Two upright steel plates on a robot's practice stand carry fixtures on their outer sides, and they need a spacer that keeps their tops from leaning in or out. They are welded to the ends of a beam. Their inner faces are 404 mm apart, each with a 9 mm hole on a common axis that runs 17 mm above the beam; an M8 screw comes through each hole from outside and stands 11 mm proud of the inner face. The robot can push with 350 N anywhere on either fixture face, which reaches 140 mm above the beam. The spacer is in plain view in a classroom, and 120 are needed a year.

The screws arrive from both ends, so a bar with a thread in each end does the job with no further pieces. Its sawn length of 404 mm sets the distance between the plates, provided that the beam is cut no longer than the bar, and that they are screwed to the bar, with short screws, before they are welded to the beam.

The screw decides the diameter. A 16 mm bar leaves 4 mm of wall round an M8 thread and a ring of end face for the plate to clamp on. It also leaves 9 mm above the beam. The load hardly matters. A push at the top of a fixture face has a lever of 140 mm about the beam's top edge, and the bar has one of 17 mm. Even if the welds did no more than hinge the plate on that edge, the bar would take 350 N × 140 / 17 = 2.9 kN. That is 2,900 N / 151 mm² round the thread = 19 MPa, and the bar would buckle only at about 37 kN.

Each thread is 16 mm deep, so the 11 mm of screw can't bottom before the plate is tight.

Bright 303 stainless bar saws and taps well and needs no paint where people see and touch it.

CAD program (CadQuery, mm):

```python
"""Tie rod, stood on end: z runs along it, from one plate's inner face at 0 to the other's."""

import math
import cadquery as cq

PITCH = 1.25
DRILL_POINT = 140
SPOT_CLEAR = 4  # a hole's cutter starts this far above its face

BEAM_HALF = 202
TIE_D = 16
TAP_D = 8
TAP_DEPTH = 16

core = TAP_D - PITCH
deep = TAP_DEPTH + 3 * PITCH
tip = deep + core / 2 / math.tan(math.radians(DRILL_POINT / 2))

tap = (
    cq.Workplane("XZ")
    .polyline([
        (0, SPOT_CLEAR),
        (TAP_D / 2, SPOT_CLEAR),
        (TAP_D / 2, -TAP_DEPTH),
        (core / 2, -TAP_DEPTH),
        (core / 2, -deep),
        (0, -tip),
    ])
    .close()
    .revolve(360, (0, 0), (0, 1))
)

rod = (
    cq.Workplane("XY")
    .circle(TIE_D / 2)
    .extrude(2 * BEAM_HALF)
    .cut(tap.rotate((0, 0, 0), (1, 0, 0), 180))
    .cut(tap.translate((0, 0, 2 * BEAM_HALF)))
)

result = rod
```
